The table of our training cell is made of five slotted planks side by side, each 200 mm wide and 20 mm high. At both ends of the table the slots are open, one every 20 mm, and loose slot nuts slide out when a teacher moves a module. The ends are also sharp, at hip height.

Design a closure for one end. Every plank offers two M5 threads in its end face, 30 and 170 mm from its left edge and 7 mm above its underside, 12 mm deep. Nothing may rise above the table or reach below it, and the closure may add at most 5 mm to the table's length. It takes knocks from people and no steady load. 200 a year.

One bar across all five planks closes every slot and also helps to line up their ends. It is 1000 × 20 mm, as wide and as high as the table, so nothing stands out above or below.

The thickness comes from the screws. Nobody should catch a pocket on a head, so they are countersunk M5, and such a countersink takes 2.85 mm. A 3 mm bar just holds it; a 2 mm bar would leave the heads proud. It also stays within the 5 mm allowed.

All ten threads are used. The longest free length is then 140 mm, which a pushed slot nut won't bend noticeably.

This is stock flat bar in 6061-T6, sawn to length, drilled in a jig, broken at its edges by hand and painted grey. The jig matters because ten holes must meet threads in five separate planks.

The part in build123d (millimetres):

```python
"""End strip. Closes the planks' slots. Drawn lying: x = 0 is the middle of the table's width, y runs up from the planks' underside, and z = 0 lies against their ends."""

from build123d import *

DOWN = (Align.CENTER, Align.CENTER, Align.MAX)
CLEAR = {2: 2.4, 2.5: 2.9, 3: 3.4, 4: 4.5, 5: 5.5, 6: 6.6}
SUNK_HEAD = 2.24  # a countersunk head is so many diameters across


def drill(places, diameter, depth):
    with Locations(*places):
        Cylinder(diameter / 2, depth, align=DOWN, mode=Mode.SUBTRACT)


def countersink(places, size, depth, below=0.0):
    """Clearance holes for countersunk screws whose heads lie so far below the face."""
    drill(places, CLEAR[size], depth)
    with Locations(*places):
        Cone(size / 2, SUNK_HEAD * size / 2 + below, (SUNK_HEAD - 1) * size / 2 + below, align=DOWN, mode=Mode.SUBTRACT)


def block(x0, x1, y0, y1, z0, z1, radius=0, mode=Mode.ADD):
    """A box between coordinates, with its upright corners rounded."""
    with BuildSketch(Plane.XY.offset(z0), mode=Mode.PRIVATE) as plan:
        with Locations(((x0 + x1) / 2, (y0 + y1) / 2)):
            RectangleRounded(x1 - x0, y1 - y0, radius) if radius else Rectangle(x1 - x0, y1 - y0)
    extrude(plan.sketch, z1 - z0, mode=mode)


TABLE = (1000, 1200, 20)
PLANK_W = 200
STRIP_T = 3
PORT_Z, STRIP_SCREWS = 7, (30, 170)  # screw ports of a plank


def strip_screws():
    return [(x + k * PLANK_W - TABLE[0] / 2, PORT_Z) for k in range(TABLE[0] // PLANK_W) for x in STRIP_SCREWS]


with BuildPart() as strip:
    block(-TABLE[0] / 2, TABLE[0] / 2, 0, TABLE[2], 0, STRIP_T)
    countersink([Pos(*at, STRIP_T) for at in strip_screws()], 5, STRIP_T)

result = strip.part
```
